Body of the air drive that pushes a welding head down by 20 mm. Datum: lower end face, midway between the two rods; x points away from the column, y along the row of rods, z up.

- Rod axes at y ±17, 15 mm from the column's face.
- Pistons 24.5 mm, with O-rings 20 × 2.5 and guide rings for a 25 mm bore. Seal centres run from z 55.9 down to 35.9.
- Covers 25.94 mm, with O-rings 23 × 1.5, at z 3.1–24.7 and 64.7–68.9, held by DIN 472 clips 26 × 1.2.
- Column: slot 8.2 wide at y +20; M4 nut strips at y 0 (z 24, 54) and y ±33 (z 41). Its cap, at z 87, must stop the body after 26 mm of upward setting.
- M5 air fittings on the −y side; M5 stop screw from below at x −6, y 0.
- Loads: 10 bar; 490 N upward; 750 N sideways at each guide.
- Unoiled air, 86 km of sliding a year.
- 1,000 a year.

The section hardly changes along the length, so the body is extruded in 6063 with both bores, the tongue and the sensor grooves in the profile. It is sawn to 72 mm and then machined. The section is 30 × 73 mm.

Seals that slide 86 km a year in unoiled air need a hard, smooth wall, so the 25 mm bores are honed and hard-anodised to Ra 0.4.

The covers sit in 26 mm seats. Ramps of 30° from 26.8 mm lead their O-rings in at the mouth and again behind each clip groove. Above z 60.5 the bore opens to 25.5 mm, so the piston seal passes the upper port without being cut.

Each port is drilled on through the web, and one fitting fills both bores. The lower port ends at z 34.1, just below the seal's lowest place.

The tongue is 8 mm wide and 61 mm long, so it meets the cap after 26 mm. The tightest spot is beside the two outer screws, where 1.25 mm of wall is left to the bore.

The model, in CadQuery:

```python
"""Cylinder body."""

import math
import cadquery as cq

CLEAR = {3: 3.4, 4: 4.5, 5: 5.5, 8: 9}
EDGE, LEAD = 0.3, 0.5  # broken edges and lead-ins
RAMP = 30  # slope of the seals' lead-ins
RAMP_RUN = 0.5 / math.tan(math.radians(RAMP))  # its length for each millimetre of diameter
COLUMN_H = 250
SLOT_PITCH = 40
STRIP_L = 40
STRIP_PITCH = 15
BODY_T, BODY_W, BODY_L, BODY_H = 30, 73, 72, 163
BORE = 25
BORE_YS = (-17, 17)
SEAT_D, COVER_D = 26, 25.94
CLIP_D = 27.2
CLIP_SLOT = 1.3
CLIP_EDGE = 1.8
MOUTH_D = 26.8  # ramps lead each cover's O-ring into its seat, at the mouth and again behind the circlip groove
MOUTH_RUN = (MOUTH_D - SEAT_D) * RAMP_RUN
FRONT_L, REAR_L = 21.6, 4.2
FRONT_Z = CLIP_EDGE + CLIP_SLOT
REAR_Z = BODY_L - FRONT_Z - REAR_L
ENTRY_D, ENTRY_Z = 25.5, 60.5  # the piston seal passes the upper port in this wider entry, and a ramp leads it into the bore
REAR_SEAT_Z = round(REAR_Z + EDGE + (SEAT_D - COVER_D) * RAMP_RUN, 2)
BORE_RAMPS = [(SEAT_D, ENTRY_D, REAR_SEAT_Z), (ENTRY_D, BORE, ENTRY_Z)]  # from and to diameter, upper end
PORT_ZS, PORT_D, PORT_TAP, PORT_DEEP = (63, 32), 4.2, 5.5, 41.5  # M5 ports, drilled on through the web
STRIPS = [(0, 39), (-33, 41), (33, 41)]
MOUNTS, MOUNT_SINK_D, MOUNT_SINK = [(0, STRIPS[0][1] + s * STRIP_PITCH) for s in (1, -1)] + STRIPS[1:], 8.5, 5.2
RISE = COLUMN_H - BODY_H - STRIPS[1][1] - STRIP_L / 2
TONGUE_W, TONGUE_T = 8, 2  # runs in a slot of the column and keeps the cylinder upright
TONGUE_L = COLUMN_H - BODY_H - RISE  # its end meets the cap when the nut strips reach the column's top
SENSOR_D, SENSOR_X, SENSOR_MOUTH = 4.2, 12.3, 3
FLUTE_W, FLUTE_PITCH = 2, 9  # two grooves down the +y side
STOP_X, STOP_TAP = -6, 17.5  # the stop screw trims up to 10 off the stroke


def bore_cutter():
    # diameters and heights up the bore's wall
    end = [
        (MOUTH_D, 0),
        (SEAT_D, MOUTH_RUN),
        (SEAT_D, CLIP_EDGE),
        (CLIP_D, CLIP_EDGE),
        (CLIP_D, FRONT_Z),
        (MOUTH_D, FRONT_Z),
        (SEAT_D, FRONT_Z + MOUTH_RUN),
    ]
    wall = end + [(SEAT_D, FRONT_Z + FRONT_L), (BORE, FRONT_Z + FRONT_L)]
    for wide, narrow, z in reversed(BORE_RAMPS):
        wall += [(narrow, z - (wide - narrow) * RAMP_RUN), (wide, z)]
    wall += [(d, BODY_L - z) for d, z in reversed(end)]
    return (
        cq.Workplane("XZ")
        .polyline([(0, 0)] + [(d / 2, z) for d, z in wall] + [(0, BODY_L)])
        .close()
        .revolve(360, (0, 0), (0, 1))
    )


tongue = (
    cq.Workplane("XY")
    .box(2 * TONGUE_T, TONGUE_W, TONGUE_L, centered=(True, True, False))
    .edges("|Z")
    .fillet(LEAD)
    .translate((-BODY_T / 2, SLOT_PITCH / 2, 0))
)

body = (
    cq.Workplane("XY")
    .box(BODY_T, BODY_W, BODY_L, centered=(True, True, False))
    .edges("|Z")
    .chamfer(EDGE)
    .union(tongue)
)

# grooves for slot sensors
sensors = cq.Workplane("XY").pushPoints([(-SENSOR_X, 0), (SENSOR_X, 0)]).circle(SENSOR_D / 2).extrude(BODY_L)
mouths = (
    cq.Workplane("XY")
    .pushPoints([(-BODY_T / 2, 0), (BODY_T / 2, 0)])
    .rect(SENSOR_D, SENSOR_MOUTH)
    .extrude(BODY_L)
)
flutes = (
    cq.Workplane("XY")
    .pushPoints([(-FLUTE_PITCH / 2, BODY_W / 2), (FLUTE_PITCH / 2, BODY_W / 2)])
    .slot2D(2 * FLUTE_W, FLUTE_W, 90)
    .extrude(BODY_L)
)
body = body.cut(sensors).cut(mouths).cut(flutes)

for y in BORE_YS:
    body = body.cut(bore_cutter().translate((0, y, 0)))

body = (
    body.copyWorkplane(cq.Workplane("YZ", origin=(BODY_T / 2, 0, 0)))
    .pushPoints(MOUNTS)
    .cboreHole(CLEAR[4], MOUNT_SINK_D, MOUNT_SINK)
)
body = (
    body.copyWorkplane(cq.Workplane("XZ", origin=(0, -BODY_W / 2, 0)))
    .pushPoints([(0, z) for z in PORT_ZS])
    .cboreHole(PORT_D, 5, PORT_TAP, PORT_DEEP)
)
body = body.cut(cq.Workplane("XY").center(STOP_X, 0).circle(5 / 2).extrude(STOP_TAP))

result = body
```
